House a bypass diode on the back of a solar panel. Datum is the box's centre on the backsheet.

Two copper strips, 8 x 0.4 mm, come up 3.2 mm either side of centre, through a 9 x 11 mm opening. They fold outward onto two copper plates, each 48.5 x 39 x 1 mm, whose tops must be 4.2 mm up. The plates span x = 1.5 to 50 mm on both sides, with 2.5 mm holes at x = ±32, y = ±13 mm. Potting must flow under them and fill the box to 13 mm.

A 128 x 45 mm lid rests on the rim at 14 mm and reaches 0.8 mm inside. Its four hooks, 14 mm wide, hang at x = ±36 mm, 24.2 to 25.6 mm from the centreline, and catch upwards 3.65 mm above the backsheet. Fingernails must not reach them.

In shade the diode gives off about 7 W, and the plates' fixing points may reach 112 °C, or 125 °C at 1.25 times the panel's short-circuit current. Silicone bonds the box. IP67, 25 years, flame retardant. 500,000 a year.

Pockets, pegs and a sealed wall in one piece at this volume mean injection moulding, in flame-retardant PC.

The body is 128 x 45 x 14 mm, and its wall is unbroken up to the rim. With 1° of draft each way from a parting line under the ledge, the wall thins from 1.6 mm at the floor to 1.2 mm at the top. The ledge stands out 1.5 mm for the hooks, with 0.25 mm of play below it. Four open pockets guard the hooks.

Under the floor, 1 mm rims set the silicone at 0.6 mm thick. A funnel narrows from 15.9 to 12.5 mm square and gathers the strips as the box comes down.

Ribs 1 mm high carry the plates, so potting runs beneath. Four 2 mm pegs pass through the plates' holes and are heat-staked to 4 mm heads. At up to 125 °C they are the warmest part of the box, and that needs a test.

CAD program (build123d, mm):

```python
"""Middle box, drawn with its pegs staked; staked = False gives them as moulded. What cable = True would add belongs to the panel's two end boxes."""

from build123d import *

EXIT_R = 2
BOX_L, BOX_W, BOX_H, BOX_R, WALL, DRAFT = 128, 45, 14, 4, 1.6, 1
LEDGE_W, RIB_W, RIB_H, RIB_L, RIB_Y = 1.5, 1, 1, 20, 13
BED_H, BED_RIM = 0.6, 1  # sealant under the floor, and the rims that set its thickness
FLOOR_AT = BED_H + WALL
WINDOW, FUNNEL = 12.5, 1.7  # for the tails, with a 45 degree lead-in from below
PLATE_T = 1
PLATE_END = 50
PLATE_AT = FLOOR_AT + RIB_H
PLATE_TOP = PLATE_AT + PLATE_T
PEG_X = 32
PEG_D = 2
HEAD_D = 4
HEAD_H = 0.9
STRANDS_D = 2.6
CABLE_GRIP = 5.5
GRIP_H = 0.6
GRIP_W = 1.2
CRIMP_L = 6
ANVIL_X, ANVIL_W = PLATE_END - CRIMP_L / 2, 8  # window under it for the anvil and lower electrode
CABLE_AT = PLATE_TOP + STRANDS_D / 2
LEDGE_AT = CABLE_AT - WALL
NOSE_L, NOSE_W, NOSE_D = 11, 19, CABLE_GRIP + 2 * WALL
DOWEL_X, DOWEL_Y, DOWEL_D = 6, 7.2, 1.6
RIDGE_Y, RIDGE_H = 5.2, 0.4  # energy director for the clamp's weld
PLAY, FIT = 0.1, 0.25
HOOK_X = 36
HOOK_W = 14
HOOK_T = 1.4
BARB = 0.8
HOOK_Y = BOX_W / 2 + LEDGE_W + 2 * PLAY
GUARD_W, GUARD_Y = HOOK_W + 2 * FIT, HOOK_Y + HOOK_T + BARB + FIT  # inside of the pocket round each hook
ON_BASE = (Align.CENTER, Align.CENTER, Align.MIN)
CLAMP_SEAT = Pos(BOX_L / 2, 0, CABLE_AT)


def cable_way(length=NOSE_L, ribs=()):
    """The bore through the box's wall and on between saddle and clamp; x counts from the box's end."""
    with BuildPart() as part:
        with BuildSketch(Plane.YZ.offset(-2 * WALL)):
            Circle(CABLE_GRIP / 2)
        extrude(amount=length + 2 * WALL, taper=-DRAFT / 2)
        for x in ribs:
            with BuildSketch(Plane.YZ.offset(x)):
                Rectangle(NOSE_D, NOSE_D, align=(Align.CENTER, Align.MIN))
                Ellipse(CABLE_GRIP / 2 - PLAY, CABLE_GRIP / 2 - GRIP_H, mode=Mode.SUBTRACT)
            extrude(amount=GRIP_W / 2, both=True, mode=Mode.SUBTRACT)
    return part.part


def box_room(height):
    with BuildPart() as part:
        with BuildSketch(Plane.XY.offset(FLOOR_AT)):
            RectangleRounded(BOX_L - 2 * WALL, BOX_W - 2 * WALL, BOX_R - WALL)
        extrude(amount=height - FLOOR_AT, taper=-DRAFT)
        fillet(part.edges().group_by(Axis.Z)[0], WALL / 2)
    return part.part


def floor_windows(cable):
    """A funnel that gathers the tails and, in an end box, the anvil's window."""
    with BuildPart() as part:
        with BuildSketch():
            RectangleRounded(WINDOW + 2 * FUNNEL, WINDOW + 2 * FUNNEL, EXIT_R + FUNNEL)
        extrude(amount=FUNNEL, taper=45)
        extrude(part.faces().sort_by(Axis.Z)[-1], amount=FLOOR_AT - FUNNEL)
        if cable:
            with BuildSketch(), Locations((ANVIL_X, 0)):
                RectangleRounded(ANVIL_W, ANVIL_W, BED_RIM)
            extrude(amount=FLOOR_AT)
    return part.part


def bed(cable):
    """Silicone that bonds and seals a box to the backsheet, between a rim at its edge and one round each window."""
    inset, mouth = 1.5 * WALL + BED_RIM, WINDOW + 2 * (FUNNEL + BED_RIM)
    with BuildPart() as part:
        with BuildSketch():
            RectangleRounded(BOX_L - 2 * inset, BOX_W - 2 * inset, BED_RIM)
            RectangleRounded(mouth, mouth, EXIT_R + FUNNEL + BED_RIM, mode=Mode.SUBTRACT)
            if cable:
                with Locations((ANVIL_X, 0)):
                    RectangleRounded(ANVIL_W + 2 * BED_RIM, ANVIL_W + 2 * BED_RIM, 2 * BED_RIM, mode=Mode.SUBTRACT)
        extrude(amount=BED_H)
    return part.part


cable = False
staked = True

hollows, way = [box_room(BOX_H), floor_windows(cable), bed(cable)], CLAMP_SEAT * cable_way()
with BuildPart() as part:
    for rise in (BOX_H - LEDGE_AT, -LEDGE_AT):
        with BuildSketch(Plane.XY.offset(LEDGE_AT)):
            RectangleRounded(BOX_L, BOX_W, BOX_R)
        extrude(amount=rise, taper=DRAFT)
    fillet(part.edges().group_by(Axis.Z)[0], 1.5 * WALL)
    for rise in (BOX_H - FIT - LEDGE_AT, BED_H - LEDGE_AT):  # guards that keep fingernails from the lid's hooks
        with BuildSketch(Plane.XY.offset(LEDGE_AT)):
            with GridLocations(2 * HOOK_X, 0, 2, 1):
                RectangleRounded(GUARD_W + 2 * WALL, 2 * (GUARD_Y + WALL), WALL)
                RectangleRounded(GUARD_W, 2 * GUARD_Y, FIT, mode=Mode.SUBTRACT)
            Rectangle(BOX_L, BOX_W - 3 * WALL, mode=Mode.SUBTRACT)
        extrude(amount=rise, taper=DRAFT)
    with BuildSketch(Plane.XY.offset(LEDGE_AT)):  # ledge for the hooks
        RectangleRounded(BOX_L + 2 * LEDGE_W, BOX_W + 2 * LEDGE_W, BOX_R + LEDGE_W)
        if cable:
            with Locations((BOX_L / 2, 0)):
                RectangleRounded(2 * NOSE_L, NOSE_W, WALL)
    extrude(amount=WALL)
    if cable:  # saddle and dowels for the clamp
        with BuildSketch(Plane.YZ.offset(BOX_L / 2 - WALL)), Locations((0, CABLE_AT)):
            Circle(NOSE_D / 2)
            Rectangle(NOSE_D, NOSE_D, align=(Align.CENTER, Align.MIN), mode=Mode.SUBTRACT)
        extrude(amount=NOSE_L + WALL)
        add(way, mode=Mode.SUBTRACT)
        with Locations((BOX_L / 2 + DOWEL_X, 0, CABLE_AT)), GridLocations(0, 2 * DOWEL_Y, 1, 2):
            Cylinder(DOWEL_D / 2, WALL, align=ON_BASE)
    if cable and not staked:  # ridges that melt into the weld
        with BuildSketch(Plane.YZ.offset((BOX_L + NOSE_L) / 2)), Locations((0, CABLE_AT)), GridLocations(2 * RIDGE_Y, 0, 2, 1):
            RegularPolygon(RIDGE_H, 4)
        extrude(amount=NOSE_L / 2 - WALL, both=True)
    add(hollows, mode=Mode.SUBTRACT)
    with BuildSketch(Plane.XY.offset(FLOOR_AT)), GridLocations(2 * PEG_X, 2 * RIB_Y, 2, 2):  # ribs under the plates, clear of diode and tabs
        SlotOverall(RIB_L, RIB_W)
        Circle(PEG_D / 2)
    extrude(amount=RIB_H)
    with GridLocations(2 * PEG_X, 2 * RIB_Y, 2, 2):  # pegs, heat-staked over the plates
        with Locations((0, 0, PLATE_AT)):
            Cylinder(PEG_D / 2, PLATE_T, align=ON_BASE)
        with Locations((0, 0, PLATE_TOP)):
            if staked:
                Cylinder(HEAD_D / 2, HEAD_H, align=ON_BASE)
            else:
                Cone(PEG_D / 2, PEG_D / 2 - PLAY, HEAD_H * (HEAD_D / (PEG_D - PLAY)) ** 2, align=ON_BASE)

result = part.part
```
